Grippers bolt to the end of a robot arm through a face to ISO 9409-1-50-4-M6: four M6 threads on a 50 mm circle at 45°, a 6 mm pin hole at 0° on that circle, a 31.5 mm centring bore 6 mm deep, and a 63 mm spigot. The arm ends in a collar with a recess of 78.4 mm, 7 mm deep. Taking the recess floor as datum, a 62 mm chamber with an O-ring at its edge lies below. Six M3 threads lie on a 70 mm circle from 30°, and a 3 mm pin at 0° stands up 3 mm. Peak loads are 70 Nm tilting and 36 Nm twisting. Splashes reach the face. Quantity: 500 a year.

The tool is only as true as the step from collar to centring bore, so the flange is turned from 6061-T6 bar. Bore, threads and pin hole of the tool face are cut in one set-up. Anodising protects a face that tools are often changed on.

A 4 mm pilot of 61.92 mm centres it in the chamber and closes the O-ring's space. The 78 mm rim fills the 7 mm recess, and the spigot stands 5 mm above it.

Six M3 screws, at about 3.3 kN each, hold 6 × 3.3 kN × 0.12 × 0.035 m ≈ 83 Nm of twist against 36. Tilting at 70 Nm pulls the worst one with about 0.7 kN. Their heads are sunk 3.2 mm and just clear the spigot.

The centre stays closed, 10 mm thick under the bore. The M6 holes are blind too, so no splash gets through.

The part in build123d (millimetres):

```python
"""Tool flange. Tool face to ISO 9409-1-50-4-M6. z runs outward along the tool's axis from the wrist's centre; the recess floor lies at z = 142."""

import math
from dataclasses import dataclass
from build123d import *

TOOL_FACE = 154
PITCH = {2: 0.4, 2.5: 0.45, 3: 0.5, 4: 0.7, 5: 0.8, 6: 1, 8: 1.25}
CLEAR = {2: 2.4, 2.5: 2.9, 3: 3.4, 4: 4.5, 5: 5.5, 6: 6.6, 8: 9}
HEAD = {2: 3.8, 2.5: 4.5, 3: 5.5, 4: 7, 5: 8.5, 6: 10, 8: 13}
LEAD_IN = 0.4
SLIP = 0.04
FLANGE_PLAY = 0.08
COLLAR_END = 149
CHAMBER_D = 62
TOOL_FLANGE_D, TOOL_FLANGE_T, TOOL_PILOT, TOOL_SCREW_R, TOOL_SCREWS = 78, 7, 4, 35, 6
FLANGE_DOWEL = (3, 8)
TOOL_SPIGOT_D, TOOL_BORE, TOOL_PCD, TOOL_THREAD, TOOL_DOWEL = 63, (31.5, 6), 50, 6, 6  # ISO 9409-1-50-4-M6


def polar(r, angle):
    return r * math.cos(math.radians(angle)), r * math.sin(math.radians(angle))


def circle_of(r, z, angles, down=False):
    """Places on a bolt circle; their z points out of the face that they lie on."""
    return [Pos(*polar(r, a), z) * Rot(180 * down, 0, 0) for a in angles]


def spaced(count, start=0.0):
    return [start + 360 * k / count for k in range(count)]


def eased(points, size=LEAD_IN):
    """A turned outline (r, z), counter-clockwise, with a chamfer on each square outside corner."""
    out = []
    for a, b, c in zip(points[-1:] + points, points, points[1:] + points[:1]):
        u, v = Vector(*b) - Vector(*a), Vector(*c) - Vector(*b)
        leg = min(size, 0.4 * u.length, 0.4 * v.length)
        if b[0] > 0 and u.normalized().cross(v.normalized()).Z > 0.99 and leg >= 0.2:
            out += [tuple(Vector(*b) - u.normalized() * leg)[:2], tuple(Vector(*b) + v.normalized() * leg)[:2]]
        else:
            out.append(b)
    return out


def half_section(points):
    with BuildSketch(Plane.XZ) as sketch:
        with BuildLine():
            Polyline(points, close=True)
        make_face()
    return sketch.sketch


def turned(points):
    with BuildPart() as part:
        revolve(half_section(points), Axis.Z)
    return part.part


@dataclass
class Holes:
    """Like holes. kind: "drill", "ream", "tap" (d is the thread) or "flat" (a counterbore or spot face, cut from `above` over its place)."""
    places: list
    kind: str
    d: float
    depth: float
    blind: bool = False
    above: float = 0.0

    core_d = property(lambda h: round(h.d - PITCH[h.d], 2) if h.kind == "tap" else round(h.d - 0.2, 1) if h.kind == "ream" else h.d)
    core_depth = property(lambda h: h.depth + (2 * PITCH[h.d] if h.kind == "tap" else 0.8 if h.kind == "ream" else 0))


def drill(*patterns):
    """Takes the holes out of the piece that is being built."""
    for h in patterns:
        outline = [(0, h.above), (0, -h.depth), (h.d / 2, -h.depth), (h.d / 2, h.above)]
        if h.blind and h.kind != "flat":
            outline[1:2] = [(0, -h.core_depth - 0.18 * h.core_d), (h.core_d / 2, -h.core_depth), (h.core_d / 2, -h.depth)]
        tool = turned(outline)
        add([place * tool for place in h.places], mode=Mode.SUBTRACT)


RECESS_FLOOR = COLLAR_END - TOOL_FLANGE_T
TOOL_SCREW_ANGLES = spaced(TOOL_SCREWS, 30)


def tool_flange_outline():
    pilot, rim, spigot, bore = (CHAMBER_D - FLANGE_PLAY) / 2, TOOL_FLANGE_D / 2, (TOOL_SPIGOT_D - SLIP) / 2, TOOL_BORE[0] / 2
    return eased([(0, RECESS_FLOOR - TOOL_PILOT), (pilot, RECESS_FLOOR - TOOL_PILOT), (pilot, RECESS_FLOOR), (rim, RECESS_FLOOR), (rim, COLLAR_END), (spigot, COLLAR_END),
                  (spigot, TOOL_FACE), (bore, TOOL_FACE), (bore, TOOL_FACE - TOOL_BORE[1]), (0, TOOL_FACE - TOOL_BORE[1])])


def tool_flange_holes():
    screws = circle_of(TOOL_SCREW_R, COLLAR_END, TOOL_SCREW_ANGLES)
    return [Holes(screws, "drill", CLEAR[3], TOOL_FLANGE_T), Holes(screws, "flat", HEAD[3] + 0.5, 3.2),
            Holes(circle_of(TOOL_PCD / 2, TOOL_FACE, spaced(4, 45)), "tap", TOOL_THREAD, 10, blind=True),
            Holes(circle_of(TOOL_PCD / 2, TOOL_FACE, [0]), "ream", TOOL_DOWEL, 7, blind=True)]


def flange_dowel_hole():
    """Clocks the flange on the collar"""
    return Holes(circle_of(TOOL_SCREW_R, RECESS_FLOOR, [0], True), "ream", FLANGE_DOWEL[0], 3.6, blind=True)


with BuildPart() as flange:
    revolve(half_section(tool_flange_outline()), Axis.Z)
    drill(*tool_flange_holes(), flange_dowel_hole())

result = flange.part
```
